Inside a robot's forearm, one drive has to reach the wrist while a second runs through its middle. z starts at the rear end of this part.
- Rear gear: 25 mm bore, z 0–16, 4 mm key.
- Front: ball bearing of 25 mm bore at z 457–469, then a keyed gear of 25 mm bore to z 485.
- Lip seal on Ø28 at z 449–456.
- Inner shaft: Ø12, turning separately in needle bearings of 16 mm outside diameter at z 4–14 and 471–481. A 16 mm seal follows at 481.5–484.5.
- The forearm's narrowest passage is 35 mm.
- 8 Nm peak, reversing, up to 1,125 rpm. Twist shows up as error at the torch.
- Oil at both ends; 1,500 a year.

Strength is easy here; twist matters more. I make the tube 28 mm outside and 15 mm inside. Over the 0.46 m between the gears, 8 Nm twists it by 0.05°. It passes the forearm with 3.5 mm to spare all round, and the inner shaft has 1.5 mm.

At both ends it steps down to 25 mm. The steps are the shoulders for the rear gear and the front bearing, and the Ø28 between them serves as the seal's track. Turning and grinding from 42CrMo4 keeps the seats in line, which a bought tube with pressed-in ends would not.

Each end is bored out to 15.985 mm, 14 mm deep, for the needle bearings, and the front seal shares that bore. The tight spot is under the keys: a 2.5 mm keyseat over the 16 mm bore leaves 2 mm of wall. That is why the steel is a strong one, although the key force is only 8 / 0.0125 = 640 N.

The part in OpenSCAD (millimetres):

```openscad
// Drive tube. Its rear end, z = 0 in the brief, lies at z = 136 here.

$fn = 96;

FOREARM_LENGTH = 795;
KEYWAY_DEPTH = 2.5;  // DIN 6885, in the shaft, for a key 4 wide
CUP_PRESS = 0.015;  // of drawn cups: N6 in steel, and so R6 in aluminium

TUBE_WHEEL_LENGTH = 16;
TUBE_WHEEL_X = 136;
WRIST_BACK = -185;  // the wrist's joint face, from its centre
FOREARM_FACE = FOREARM_LENGTH + WRIST_BACK;
TUBE_BEARING = FOREARM_FACE - 17;
TUBE_FRONT = FOREARM_FACE + 11;

END_D = 25;
MIDDLE_D = 28;
CHAMFER = 0.5;
DRIVE_TUBE_BORE = 15;
NEEDLE_SEAT_D = 16 - CUP_PRESS;
NEEDLE_SEAT_DEPTH = 14;

KEY_WIDTH = 4;
KEY_LENGTH = 12;
TUBE_KEYS = [TUBE_WHEEL_X + 8, TUBE_FRONT - 8];

// Points of (radius, level)
DRIVE_TUBE_PROFILE = [
    [DRIVE_TUBE_BORE / 2, TUBE_WHEEL_X + NEEDLE_SEAT_DEPTH],
    [NEEDLE_SEAT_D / 2, TUBE_WHEEL_X + NEEDLE_SEAT_DEPTH],
    [NEEDLE_SEAT_D / 2, TUBE_WHEEL_X],
    [END_D / 2 - CHAMFER, TUBE_WHEEL_X],
    [END_D / 2, TUBE_WHEEL_X + CHAMFER],
    [END_D / 2, TUBE_WHEEL_X + TUBE_WHEEL_LENGTH],
    [MIDDLE_D / 2 - CHAMFER, TUBE_WHEEL_X + TUBE_WHEEL_LENGTH],
    [MIDDLE_D / 2, TUBE_WHEEL_X + TUBE_WHEEL_LENGTH + CHAMFER],
    [MIDDLE_D / 2, TUBE_BEARING - CHAMFER],
    [MIDDLE_D / 2 - CHAMFER, TUBE_BEARING],
    [END_D / 2, TUBE_BEARING],
    [END_D / 2, TUBE_FRONT - CHAMFER],
    [END_D / 2 - CHAMFER, TUBE_FRONT],
    [NEEDLE_SEAT_D / 2, TUBE_FRONT],
    [NEEDLE_SEAT_D / 2, TUBE_FRONT - NEEDLE_SEAT_DEPTH],
    [DRIVE_TUBE_BORE / 2, TUBE_FRONT - NEEDLE_SEAT_DEPTH]
];

// A round-ended keyway in the +X side of a shaft, its middle at level.
module keyseat(d, level, width, length) {
    translate([d / 2 - KEYWAY_DEPTH, 0, level])
        rotate([90, 0, 90])
            linear_extrude(KEYWAY_DEPTH + 0.5)
                hull()
                    for (end = [-1, 1])
                        translate([0, end * (length - width) / 2])
                            circle(d = width);
}

difference() {
    rotate_extrude()
        polygon(DRIVE_TUBE_PROFILE);
    for (level = TUBE_KEYS)
        keyseat(END_D, level, KEY_WIDTH, KEY_LENGTH);
}
```
